Between a stepper motor and a six-way selector valve, this part passes on up to 0.6 N m at 180° a second and shows a Hall sensor each of the six positions, 60° apart, and which of them is home. Heights count from the motor's face: the motor's pilot stands 1.6 mm proud; its 6.35 mm shaft ends at 21, with a flat 2.7 mm from the axis that begins at 6; the valve's steel stem, 6 mm thick with a flat 1.5 mm from its axis, begins at 24 on the same line; the valve's gland begins at 42. All this turns in a bore of 38.4 mm, the sensor sits outside at a height of 27, and the stem can be fastened only through a window in the bore's wall after the valve is fitted. The window lies opposite the sensor, is 27 mm wide and begins at 13, with a pointer engraved on its sill. Home is where the valve's passage, which lies opposite the stem's flat, faces the sensor. Yearly need: sixty.

A bought coupling would join the shafts but carry no position marks, so I print one in resin that does both. It is 37 mm across, which leaves 0.7 mm all round in the bore, and runs from 2.5 to 40 mm, clear of pilot and gland.

Three M3 screws in captive nuts grip the motor's shaft at 13 mm, one of them on the flat. The stem goes into a D-shaped bore with all its play on the side of an M4 set screw. Tightening the screw therefore brings the stem onto the axis. The stem's flat then stands 0.15 mm clear of the resin, so the screw carries the torque: at 0.6 N m its tip, 2.5 mm across, must press with about 480 N at a lever of 1.25 mm, friction left aside. That takes about 0.4 N m on the key and puts roughly 15 MPa on the resin behind the screw's square nut. If the resin creeps and the screw slackens, the stem turns 3° either way before the flat's edge catches, and that edge alone then takes about 240 N at a lever of 2.5 mm and digs in; I would watch the screw for slack and the edge for wear.

Six radial pockets at 27 mm take 2 x 3 mm magnets. The home pocket is ringed, because its magnet goes in reversed. Engraved ticks and a pointer show the position by eye. It is printed upright, so the bores stay round.

The model, in build123d:

```python
"""Valve coupling."""

from build123d import *

UP = (Align.CENTER, Align.CENTER, Align.MIN)
CUT = Mode.SUBTRACT
NUT = {3: (5.5, 2.4), 4: (7, 3.2), 5: (8, 4.7), 10: (16, 5)}
CLEAR = {3: 3.4, 4: 4.5, 5: 5.5, 6: 6.6}
SQUARE_NUT, SQUARE_NUT_T = 7, 2.2
NUT_GRIP = 0.1  # nuts are pressed into pockets so much narrower than their flats
BORE_PLAY = 0.15  # across a printed bore that takes a shaft
LEAD_IN = 0.5
MAGNET_L = 3
MAGNET_POCKET = 2.2
VALVE_HALL_L = 32
HALL_CHIP = 5
SHAFT_D, SHAFT_L, SHAFT_FLAT, SHAFT_FLAT_Z = 6.35, 21, 2.7, 6
WINDOW_Z = 13
COUPLING_D, COUPLING_Z, COUPLING_TOP = 37, 2.5, 40
SHAFT_SCREW_Z, SHAFT_SCREW_ANGLES, SHAFT_NUT_R, SHAFT_BORE_R = 13, (30, 150, 270), 9.6, 13
STEM_D = 6
STEM_FLAT = 1.5
STEM_Z = 24
STEM_SCREW_Z, STEM_NUT_R = 35, 8.4
MARK_DEPTH, TICK_W, TICK_Z, POINTER, HOME_RING = 0.6, 1, (19, 23), 4, (4.4, 6)
PORTS = 6
INDEX_Z = VALVE_HALL_L - HALL_CHIP


def radial(angle, r, z, rise=0):
    """A place at radius r whose z points outward and whose x points down."""
    return Rot(0, 0, angle) * Pos(0, 0, z) * Rot(0, 90 - rise, 0) * Pos(0, 0, r)


def slab(x, y, z):
    """A block between two values on each axis."""
    return Solid.make_box(x[1] - x[0], y[1] - y[0], z[1] - z[0], Plane((x[0], y[0], z[0])))


def both(size):
    return (-size / 2, size / 2)


def rod(d, z0, z1):
    return Solid.make_cylinder(d / 2, z1 - z0, Plane.XY.offset(z0))


def turned(*points):
    """A solid of revolution about z from (r, z) corners; a third number rounds that corner."""
    with BuildPart() as solid:
        with BuildSketch(Plane.XZ) as section:
            Polygon(*[p[:2] for p in points], align=None)
            for r, z, radius in (p for p in points if len(p) == 3):
                fillet(section.vertices().sort_by_distance((r, z, 0))[0], radius)
        revolve(axis=Axis.Z)
    return solid.part


def lead_in(d, z, way=1):
    """The chamfer at the mouth of a bore that opens along way."""
    return turned((0, z), (d / 2 + LEAD_IN, z), (d / 2, z - way * LEAD_IN), (0, z - way * LEAD_IN))


def make_ring(bore, outside, length):
    with BuildPart() as ring:
        Cylinder(outside / 2, length, align=UP)
        Cylinder(bore / 2, length, align=UP, mode=CUT)
    return ring.part


def nut_slot(across, thick, r, end, mouth):
    """Room for a nut that is pressed in along x, from the mouth to the end; its outer face lies at z = r."""
    half, throat = (across - NUT_GRIP) / 2, mouth - (LEAD_IN if mouth > end else -LEAD_IN)
    with BuildPart() as room:
        with BuildSketch(Plane.XY.offset(r)):
            Polygon((end, -half), (throat, -half), (mouth, -half - LEAD_IN), (mouth, half + LEAD_IN), (throat, half), (end, half), align=None)
        extrude(amount=thick + 0.2, dir=(0, 0, -1))
    return room.part


def pointer():
    """An engraved arrowhead on the face z = 0, its tip at the origin and pointing along +x."""
    with BuildPart() as mark:
        with BuildSketch():
            Polygon((0, 0), (-POINTER, POINTER / 2), (-POINTER, -POINTER / 2), align=None)
        extrude(amount=MARK_DEPTH, both=True)
    return mark.part


with BuildPart() as coupling:
    add(rod(COUPLING_D, COUPLING_Z, COUPLING_TOP))
    chamfer(coupling.edges().filter_by(GeomType.CIRCLE), LEAD_IN)
    # D bore for the motor's shaft
    add([rod(SHAFT_D + BORE_PLAY, COUPLING_Z, SHAFT_L), lead_in(SHAFT_D + BORE_PLAY, COUPLING_Z, -1)], mode=CUT)
    add(slab(both(SHAFT_D), (-SHAFT_D, -SHAFT_FLAT - 0.1), (SHAFT_FLAT_Z, SHAFT_L)))
    # D bore for the valve's stem; its play is all on the set screw's side, so that the tightened stem lies on the axis
    with BuildSketch(Plane.XY.offset(STEM_Z - 1)):
        with Locations((-BORE_PLAY / 2, 0)):
            Circle((STEM_D + BORE_PLAY) / 2)
        with Locations((-STEM_FLAT - BORE_PLAY, 0)):
            Rectangle(STEM_D, 2 * STEM_D, align=(Align.MAX, Align.CENTER), mode=CUT)
    extrude(amount=COUPLING_TOP - STEM_Z + 1, mode=CUT)
    chamfer(coupling.faces().sort_by(Axis.Z)[-1].inner_wires()[0].edges(), LEAD_IN)
    with Locations(*[radial(angle, 0, SHAFT_SCREW_Z) for angle in SHAFT_SCREW_ANGLES]):
        add(rod(CLEAR[3], 0, SHAFT_BORE_R), mode=CUT)
        add(rod(6, SHAFT_BORE_R, COUPLING_D / 2), mode=CUT)
        add(nut_slot(*NUT[3], SHAFT_NUT_R, -3.3, SHAFT_SCREW_Z - COUPLING_Z), mode=CUT)
    with Locations(radial(180, 0, STEM_SCREW_Z)):
        add(rod(CLEAR[4], 0, COUPLING_D / 2), mode=CUT)
        add(nut_slot(SQUARE_NUT, SQUARE_NUT_T, STEM_NUT_R, SQUARE_NUT / 2, STEM_SCREW_Z - COUPLING_TOP), mode=CUT)
    # one magnet and one tick for each port
    with Locations(*[radial(k * 360 / PORTS, COUPLING_D / 2, INDEX_Z) for k in range(PORTS)]):
        add([rod(MAGNET_POCKET, -MAGNET_L, 0), slab((INDEX_Z - TICK_Z[1], INDEX_Z - TICK_Z[0]), both(TICK_W), (-MARK_DEPTH, 0))], mode=CUT)
    # The ringed pocket lies under the valve's passage and takes the reversed home magnet; it faces the sensor when the coupling's pointer meets the one on the window's sill.
    add(radial(0, COUPLING_D / 2 - MARK_DEPTH, INDEX_Z) * make_ring(*HOME_RING, MARK_DEPTH), mode=CUT)
    add(radial(180, COUPLING_D / 2, WINDOW_Z + 1) * pointer(), mode=CUT)

result = coupling.part
```
